This is the body of a 24 g jumping cat toy, and also what makes it jump. Two hands set it with at most 60 N. Left on a hard floor, it must wait 1 to 10 s and jump at least 0.5 m, 100 times over. Relaxed, it rocks on its underside.

Take the floor under the relaxed body as datum. A furry cord, 3.5 mm across but squeezable to 2 mm, is tied in at the centre and must not touch the floor. Its knot and the tail's root need a clear space 12 mm in radius round the vertical axis, from 9 mm up and open at the top. The cord may be pulled upward with 67 N for 10 s. The body must be glittery, wider than 31.7 mm and no wider than 65 mm. 100,000 are needed a year, at impulse-buy cost.

Spring, latch and timer can be one thick rubber dome, which two thumbs turn inside out and which snaps back by itself. Clear TPE of 55 Shore A carries the glitter and is injection moulded, which avoids the long cure of natural rubber.

The dome wall runs from 5.2 mm, just below a small outside step, to about 6.3 mm at the shoulder. It decides the wait, about 3 s by estimate, so it is held to ±0.1 mm. The mould's core starts 0.2 mm oversize and is polished down to tune it. The 55 mm lip overhangs the neck by 2.3 mm for the fingers.

The cord passes through two 2 mm holes 6 mm apart. Between them it lies in a slot 2.2 mm deep, 0.2 mm clear of the floor. The rubber it pulls on is 4 x 4.3 mm: 67 / (2 x 4 x 4.3) = 1.9 MPa in shear, to be proved on samples. Hole mouths are rounded to 0.6 mm against tearing.

The outside has no undercut. A 0.3 mm groove inside the mouth keeps the cup on the core when the mould opens.

The part in FreeCAD (millimetres):

```python
"""Cup. Spring, latch and runner in one: a rubber dome in a thicker band with a flared lip.

At 55 Shore A it takes some 47 N to turn inside out, and stores about 1.2 J. Inverted, the band all but balances
the dome, so that the rubber's slow recovery decides when it snaps back: the longer it is held, the longer it waits.
stock is steel left on the mould's core, by which dome and pole are thinner."""

import math
import FreeCAD as App
import Part
from FreeCAD import Vector

LIP_D = 55
LIP_Z = 25
LIP_EDGE = 1                # thickness of the lip at its outer edge
LIP_ROOT = 3                # and where it leaves the neck
LIP_DISH = 0.4              # the lip falls so much toward the step
RIM_STEP_D = 48             # step between the lip and the inner land
RIM_STEP = 0.5
MOUTH_D = 39
MOUTH_Z = 25.4
MOUTH_EDGE_R = 0.5
GROOVE_Z = 21.5             # a ring inside the mouth, by which the mould's core keeps the cup
GROOVE_R = 1
GROOVE_DEPTH = 0.3
NECK_D = 50.4
SHOULDER_Z = 14.5
DOME_R = 27.8
DOME_Z = 27                 # centre of dome and hollow
CAP_Z = 9                   # below this the dome steps in to a smaller cap
CAP_R = 27
POLE_FLAT_D = 11            # strikes the floor
HOLLOW_R = 22.2             # sets the wall, and so the dwell: held for 4 s, the cup waits about 3 s
HOLLOW_DRAFT = 1            # of the upright wall under the mouth
HOLLOW_BLEND_R = 10
HOLLOW_Z = 6.5              # a flat floor
POLE_HOLE_D = 2             # two holes, which squeeze the cord's pile
POLE_HOLE_PITCH = 6         # the cord is tied round the rubber between them
POLE_HOLE_R = 0.6           # rounds their mouths against tearing
RECESS_W = 4.4              # a slot from hole to hole keeps the cord off the floor
RECESS_DEPTH = 2.2
RECESS_DRAFT = 5
RECESS_R = 0.5
CAP_CENTRE_Z = math.sqrt(CAP_R**2 - (POLE_FLAT_D / 2) ** 2)
POLE_HOLES = [(0, side * POLE_HOLE_PITCH / 2) for side in (-1, 1)]


def on_sphere(radius, z, centre_z=DOME_Z):
    """The point (r, 0, z) at height z on a sphere about the cup's axis."""
    return Vector(math.sqrt(radius**2 - (centre_z - z) ** 2), 0, z)


def arc(start, end, radius):
    """An arc in the XZ plane that bulges to the left of its way, or to the right if the radius is negative."""
    chord = end - start
    left = Vector(-chord.z, 0, chord.x).normalize()
    sagitta = abs(radius) - math.sqrt(radius**2 - (chord.Length / 2) ** 2)
    middle = (start + end) * 0.5 + left * math.copysign(sagitta, radius)
    return Part.Arc(start, middle, end).toShape()


def slot(radius, z):
    """The recess's outline at height z, with ends of this radius."""
    y = POLE_HOLE_PITCH / 2
    a, b = Vector(radius, -y, z), Vector(radius, y, z)
    c, d = Vector(-radius, y, z), Vector(-radius, -y, z)
    return Part.Wire([
        Part.LineSegment(a, b).toShape(),
        Part.Arc(b, Vector(0, y + radius, z), c).toShape(),
        Part.LineSegment(c, d).toShape(),
        Part.Arc(d, Vector(0, -y - radius, z), a).toShape(),
    ])


stock = 0

hollow_r, floor_z = HOLLOW_R + stock, HOLLOW_Z - stock
draft = math.tan(math.radians(HOLLOW_DRAFT))
mouth = Vector(MOUTH_D / 2, 0, MOUTH_Z)
band_r = MOUTH_D / 2 - (MOUTH_Z - SHOULDER_Z) * draft
band_foot = Vector(band_r, 0, DOME_Z - math.sqrt(hollow_r**2 - band_r**2))
step_foot = Vector(RIM_STEP_D / 2 - RIM_STEP, 0, LIP_Z - LIP_DISH - RIM_STEP)
step_top = Vector(RIM_STEP_D / 2, 0, LIP_Z - LIP_DISH)
lip_top, lip_foot = Vector(LIP_D / 2, 0, LIP_Z), Vector(LIP_D / 2, 0, LIP_Z - LIP_EDGE)
neck, shoulder = Vector(NECK_D / 2, 0, LIP_Z - LIP_ROOT), on_sphere(DOME_R, SHOULDER_Z)
dome_foot, cap_top = on_sphere(DOME_R, CAP_Z), on_sphere(CAP_R, CAP_Z, CAP_CENTRE_Z)
flat_edge = Vector(POLE_FLAT_D / 2, 0, 0)

# Blend from the floor to the hollow
hollow_centre = Vector(0, 0, DOME_Z)
blend_r = hollow_r - HOLLOW_BLEND_R
blend_centre = on_sphere(blend_r, floor_z + HOLLOW_BLEND_R)
floor_end = Vector(blend_centre.x, 0, floor_z)
hollow_start = hollow_centre + (blend_centre - hollow_centre) * (hollow_r / blend_r)

# Blend from the hollow to the upright wall
up = (mouth - band_foot).normalize()
inward = Vector(-up.z, 0, up.x)
offset = band_foot + inward * HOLLOW_BLEND_R - hollow_centre
along = offset.dot(up)
band_start = band_foot + up * (-along - math.sqrt(along**2 - offset.dot(offset) + blend_r**2))
blend_centre = band_start + inward * HOLLOW_BLEND_R
hollow_end = hollow_centre + (blend_centre - hollow_centre) * (hollow_r / blend_r)

# Rounded edge of the mouth
outward = (step_foot - mouth).normalize()
trim = MOUTH_EDGE_R / math.tan((up * -1).getAngle(outward) / 2)
mouth_start, mouth_end = mouth - up * trim, mouth + outward * trim

wall = Part.Wire([
    Part.makePolygon([flat_edge, Vector(0, 0, 0), Vector(0, 0, floor_z), floor_end]),
    arc(floor_end, hollow_start, -HOLLOW_BLEND_R),
    arc(hollow_start, hollow_end, -hollow_r),
    arc(hollow_end, band_start, -HOLLOW_BLEND_R),
    Part.LineSegment(band_start, mouth_start).toShape(),
    arc(mouth_start, mouth_end, MOUTH_EDGE_R),
    Part.makePolygon([mouth_end, step_foot, step_top, lip_top, lip_foot]),
    arc(lip_foot, neck, -LIP_ROOT),
    Part.LineSegment(neck, shoulder).toShape(),
    arc(shoulder, dome_foot, DOME_R),
    Part.LineSegment(dome_foot, cap_top).toShape(),
    arc(cap_top, flat_edge, CAP_R),
])
cup = Part.Face(wall).revolve(Vector(0, 0, 0), Vector(0, 0, 1), 360)
groove_r = MOUTH_D / 2 - (MOUTH_Z - GROOVE_Z) * draft + GROOVE_DEPTH - GROOVE_R
cup = cup.cut(Part.makeTorus(groove_r, GROOVE_R, Vector(0, 0, GROOVE_Z)))

# Recess and holes for the cord
recess_foot_r = RECESS_W / 2 + RECESS_DEPTH * math.tan(math.radians(RECESS_DRAFT))
recess = Part.makeLoft([slot(recess_foot_r, 0), slot(RECESS_W / 2, RECESS_DEPTH)], True, True)
cup = cup.cut(recess)
cup = cup.makeFillet(RECESS_R, [e for e in cup.Edges if abs(e.CenterOfMass.z - RECESS_DEPTH) < 0.01])
for x, y in POLE_HOLES:
    cup = cup.cut(Part.makeCylinder(POLE_HOLE_D / 2, MOUTH_Z, Vector(x, y, 0)))
hole_edges = [
    e for e in cup.Edges
    if isinstance(e.Curve, Part.Circle) and e.isClosed() and abs(e.Curve.Radius - POLE_HOLE_D / 2) < 0.001
]
cup = cup.makeFillet(POLE_HOLE_R, hole_edges)

result = cup
Part.show(result)
```
